- Connector box on the fixed base of a camera robot's arm; all the arm's cables enter here.
- Datum: the base's upright seat; y = 0 at its middle, z = 0 at the arm's foot.
- Seat: cable hole of 80 at y = 0, z = 98. M8 threads at y = ±78, z = 52 and 132. M6 earth thread at y = 82, z = 92.
- The lid carries two connectors side by side, each 113 high and 43 wide, 90 apart, reaching 14 inside. Cables of 12 mm turn behind them at a 48 mm radius, and the arm's harness of 20 mm at 64.
- Inside on the back: a board 110 by 64, M3 holes at 100 by 54.
- On top: a camera socket, flange 112 by 40, hole 26, M4 screws 102 apart, 28 high.
- Room: the turning column sweeps over at z = 272.
- Studio dust. 25 a year.

Stacking sets the height. The 80 mm cable hole comes lowest, and the board, turned crosswise, goes above it; 208 inside holds both. The top then lies at z = 232, 40 under the sweeping column. A camera socket on it would leave 12 with its cover shut: a plug and its cable stand higher than 12 and would be struck. So the socket's three holes are in the side wall at y = -118, in an upright line at half depth, the middle one at z = 126. The flange there ends at z = 182, 90 under the column, and the plug goes in from the side. The socket was asked for on top, so the buyer has to agree to this before the box is made.

Depth follows the cables. Behind the connectors' 14 mm, two bends of 48 need 96, and 131 leaves 117. The harness needs more: from its connector to the cable hole it shifts 45 across and 28 down, 53 in all, and two bends of 64 do that in √(53 × (4 × 64 - 53)) = 104. The camera socket's flange, upright on the side wall, needs only 40 of the depth. The width of 236 clears both connectors.

Sheet steel suits a box with many holes in small numbers: 2 mm DC01, laser-cut and folded from one blank, floor and four walls, powder coated. Inside, a spot of 20 round the earth hole is masked, so that the earth wire's terminal sits on bare steel and earths the box too. Such sheet is too thin for M4 threads, so it gets holes for clinch nuts, and for clinch standoffs under the board. Two walls stop 2 short of the rim to clear the lid's bends.

The corners are left unwelded, with a narrow gap. The box keeps hands and dirt off but doesn't seal.

The model, in CadQuery:

```python
"""Base box."""

import cadquery as cq

CLEAR = {3: 3.4, 4: 4.5, 5: 5.5, 6: 6.6, 8: 9, 10: 11, 12: 13.5, 16: 17.5, 20: 22}
SHEET, BEND_R = 2, 2  # the sheet's thickness, and the inner radius of its bends
GAP, RELIEF = 0.25, 1  # the gap at a corner, and a relief at each end of a bend
CLINCH = {3: 4.2, 4: 5.4}  # holes for self-clinching nuts
DUCT_HOLE = 80
DUCT_HOLE_Z = 98
BASE_BOX, BASE_BOX_Z = (208, 236, 131), 126  # inside: high, wide, deep
BASE_BOX_SCREWS = [(y, z) for y in (-78, 78) for z in (52, 132)]
BASE_EARTH = (82, 92)
CAMERA_SOCKET_HOLES = [(-51, 0), (51, 0)]  # below and above its cable hole, in a side wall: on top, its plug would meet the turning column
BATTERY_BOARD = (110, 64)
BATTERY_BOARD_AT = (62, 0)


def wall(plane, out, length, top):
    """A wall and its bend, drawn in section; out is its inner face's distance from the middle."""
    flat = (
        cq.Workplane(plane)
        .moveTo(out + SHEET / 2, (BEND_R + top) / 2)
        .rect(SHEET, top - BEND_R)
        .extrude(length / 2 - GAP, both=True)
    )
    x, z = out - BEND_R, BEND_R  # the bend's axis
    outer, slant = BEND_R + SHEET, 0.5**0.5
    bend = (
        cq.Workplane(plane)
        .moveTo(x, z - BEND_R)
        .threePointArc((x + BEND_R * slant, z - BEND_R * slant), (x + BEND_R, z))
        .lineTo(x + outer, z)
        .threePointArc((x + outer * slant, z - outer * slant), (x, z - outer))
        .close()
        .extrude(length / 2 - BEND_R - RELIEF, both=True)
    )
    return flat.union(bend)


# Its x is up and its z points away from the base; its origin is on the back's inner face,
# 2 out from the seat and 126 above the arm's foot.
length, width, depth = BASE_BOX
body = cq.Workplane("XY").box(
    length - 2 * BEND_R, width - 2 * BEND_R, SHEET, centered=(True, True, False)
).translate((0, 0, -SHEET))
for side in (
    wall("YZ", width / 2, length, depth - BEND_R),
    wall("XZ", length / 2, width, depth),
):
    body = body.union(side).union(side.rotate((0, 0, 0), (0, 0, 1), 180))

# floor
floor = [
    ([(DUCT_HOLE_Z - BASE_BOX_Z, 0)], DUCT_HOLE),
    ([(BASE_EARTH[1] - BASE_BOX_Z, BASE_EARTH[0])], CLEAR[6]),
    ([(z - BASE_BOX_Z, y) for y, z in BASE_BOX_SCREWS], CLEAR[8]),
    (
        [
            (BATTERY_BOARD_AT[0] + sx * (BATTERY_BOARD[1] / 2 - 5), BATTERY_BOARD_AT[1] + sy * (BATTERY_BOARD[0] / 2 - 5))
            for sx in (-1, 1)
            for sy in (-1, 1)
        ],
        CLINCH[3],
    ),
]
for points, d in floor:
    body = body.copyWorkplane(cq.Workplane("XY")).pushPoints(points).circle(d / 2).cutBlind(-SHEET)

# lid screws, in both side walls
body = (
    body.copyWorkplane(cq.Workplane("XZ"))
    .pushPoints([(x, depth - 13) for x in (30 - length / 2, length / 2 - 30)])
    .circle(CLINCH[4] / 2)
    .cutThruAll()
)

# camera socket, in one side wall
for points, d in (([(0, 0)], 26), (CAMERA_SOCKET_HOLES, CLINCH[4])):
    body = (
        body.copyWorkplane(cq.Workplane("XZ", origin=(0, -width / 2, depth / 2)))
        .pushPoints(points)
        .circle(d / 2)
        .cutBlind(SHEET)
    )

result = body
```
